- Rear cover for the circuit boards on a robot's back; 1,000 a year.
- Datum: middle of the board pattern on the torso's rear wall; x to the robot's left, z up.
- Four M3 posts at (±27, ±21) end 45.2 mm behind the wall. They carry backward falls of a 1.7 kg robot.
- M2 threads in the wall at x ±48.5, z -18 and +24.5, driven from behind.
- A 5 mm cable bundle leaves on each side at z +11, 22 mm behind the wall. The cover must come off with both bundles in place.
- An infrared receiver looks rearward at (-15.5, 17.4).
- Fingers reach the battery plugs from below, at z -28 and under, and a switch from above, at z +24.
- The arms' brackets turn 61.6 mm from the midline.

Since the posts take a fall, the cover itself needs little strength: 1.0 mm 5052-H32 aluminium, laser cut, brake bent and powder coated.

It is a shallow box, 112 mm wide, whose back rests on the four posts. Its sides run forward to four feet on the wall. The foot screws lie deep inside, so the back has 5 mm holes in line with them; both the screw heads and the driver pass through.

The cable bundles would trap a closed side. Each side has a window, opened to the front by a 10 mm notch at the bundle's height. The cover slides straight on and off past the 5 mm bundle, with no lead unplugged.

The back ends 36 mm below the datum and the sides only 22.5 mm below, which leaves room for a hand at the battery plugs. The top stays open over the switch. A 12 mm hole gives the infrared receiver its view.

CAD program (CadQuery, mm):

```python
"""Back plate. The brief's datum lies at (0, 21.9, 62) here: (0, FRAME_Y, CONTROL_Z). x points to the robot's left, y to the rear, z up."""

import cadquery as cq

T = 1.5  # load-bearing sheet; every inside bend radius is one thickness
C = 1.0  # cover sheet
FIT = 0.15  # play between a servo's case and the torso's wall; it takes the powder coat
M2_CLEAR = 2.4
M3_CLEAR = 3.4
ARM_WRAP_D = 5
SERVO_H = 40.5
SERVO_FACE = SERVO_H / 2
CASE_IN = SERVO_FACE + FIT  # half the inside width of a bracket round a case
FRAME_Y = CASE_IN + T  # outer faces of the two frames
FRAME_SCREW_X = 48.5
BACK_SCREW_Z = (44, 86.5)
ARM_TAB = (38.5, 72, 7, 23)  # x, root, wide, long: lanced from the rear frame, and the arm's leads are tied to it
BACK_X, BACK_LOW, BACK_TOP, BACK_STRAP, BACK_FOOT, DRIVER_HOLE = 56, 26, 91, 9, 9, 5
BACK_UPRIGHTS = (5, 8)  # behind and before the window in each side
BACK_NOTCH = 10  # opens each window to the front, so that the plate goes on and comes off past the arm's leads
INFRARED_WINDOW = 12
PCB_T = 1.6
CONTROL_HOLES = (54, 42)
CONTROL_Z = 62
BOARD_POST_L, STACK_POST_L, BACK_POST_L = 6, 16, 20  # a backward fall goes from the back plate down these, onto the outer face of the rear frame
CONTROL_Y = FRAME_Y + BOARD_POST_L  # undersides of the two boards
EXPANSION_Y = CONTROL_Y + PCB_T + STACK_POST_L
BACK_Y = EXPANSION_Y + PCB_T + BACK_POST_L + C
PORTS = [(side * 15.5, y) for side in (-1, 1) for y in (-17.4, -5.8, 5.8, 17.4)]  # JST PH, four pins at 2.0
INFRARED_AT = PORTS[-1]

BACK_SCREWS = [(side * FRAME_SCREW_X, z) for side in (-1, 1) for z in BACK_SCREW_Z]
BOARD_HOLES = [(x * CONTROL_HOLES[0] / 2, y * CONTROL_HOLES[1] / 2) for x in (-1, 1) for y in (-1, 1)]
CONTROL_POSTS = [(x, CONTROL_Z + y) for x, y in BOARD_HOLES]
ARM_TIE = (ARM_TAB[0], FRAME_Y + T + ARM_TAB[3] - ARM_WRAP_D / 2, ARM_TAB[1] - T + ARM_WRAP_D / 2)  # the wrap's middle, on its tab

back, flat = cq.Workplane("XZ", origin=(0, BACK_Y, 0)), BACK_X - 2 * C
reach, half = BACK_Y - FRAME_Y - 4 * C, BACK_STRAP / 2
low = BACK_SCREW_Z[0] - half
front = FRAME_Y + 2 * C  # where the sides end and the bends of the feet begin
tall = BACK_TOP - low


def block(x, y, z, y0, z0):
    """A box centred on x = 0 that starts at y0 and z0."""
    return cq.Workplane(origin=(0, y0, z0)).box(x, y, z, centered=(True, False, False))


# back, sides and feet as one bent band
band = (
    block(2 * BACK_X, BACK_Y - FRAME_Y, tall, FRAME_Y, low)
    .edges("|Z").fillet(2 * C)
    .faces("|Z").shell(-C)
    .cut(block(2 * (flat - BACK_FOOT), C, tall, FRAME_Y, low))
    .cut(block(2 * BACK_X, 2 * C, tall - 2 * BACK_STRAP, FRAME_Y, low + BACK_STRAP))
)
band = (
    band.edges("|Y")
    .filter(lambda e: e.Center().y < FRAME_Y + C and abs(abs(e.Center().x) - (flat - BACK_FOOT)) < 1e-3)
    .fillet(2)
)

# windows in the sides, each open to the front
window = block(
    2 * BACK_X + 2, reach - sum(BACK_UPRIGHTS), tall - 2 * BACK_STRAP, front + BACK_UPRIGHTS[1], low + BACK_STRAP
).edges("|X").fillet(2)
notch = block(2 * BACK_X + 2, 3 * C + BACK_UPRIGHTS[1], BACK_NOTCH, FRAME_Y, ARM_TIE[2] - BACK_NOTCH / 2)
band = band.cut(window).cut(notch)
band = (
    band.edges("|X")
    .filter(lambda e: abs(abs(e.Center().z - ARM_TIE[2]) - BACK_NOTCH / 2) < 1e-3)
    .fillet(1.5)
)

plate = block(2 * flat, C, BACK_TOP - BACK_LOW, BACK_Y - C, BACK_LOW).edges("|Y and <Z").fillet(3)

cover = (
    plate.union(band)
    .copyWorkplane(back)
    .pushPoints(BACK_SCREWS).circle(DRIVER_HOLE / 2).cutBlind(C)
    .copyWorkplane(back)
    .pushPoints(CONTROL_POSTS).circle(M3_CLEAR / 2).cutBlind(C)
    .copyWorkplane(back)
    .pushPoints([(-INFRARED_AT[0], CONTROL_Z + INFRARED_AT[1])]).circle(INFRARED_WINDOW / 2).cutBlind(C)
    .copyWorkplane(cq.Workplane("XZ", origin=(0, FRAME_Y + C, 0)))
    .pushPoints(BACK_SCREWS).circle(M2_CLEAR / 2).cutBlind(C)
)

result = cover
```
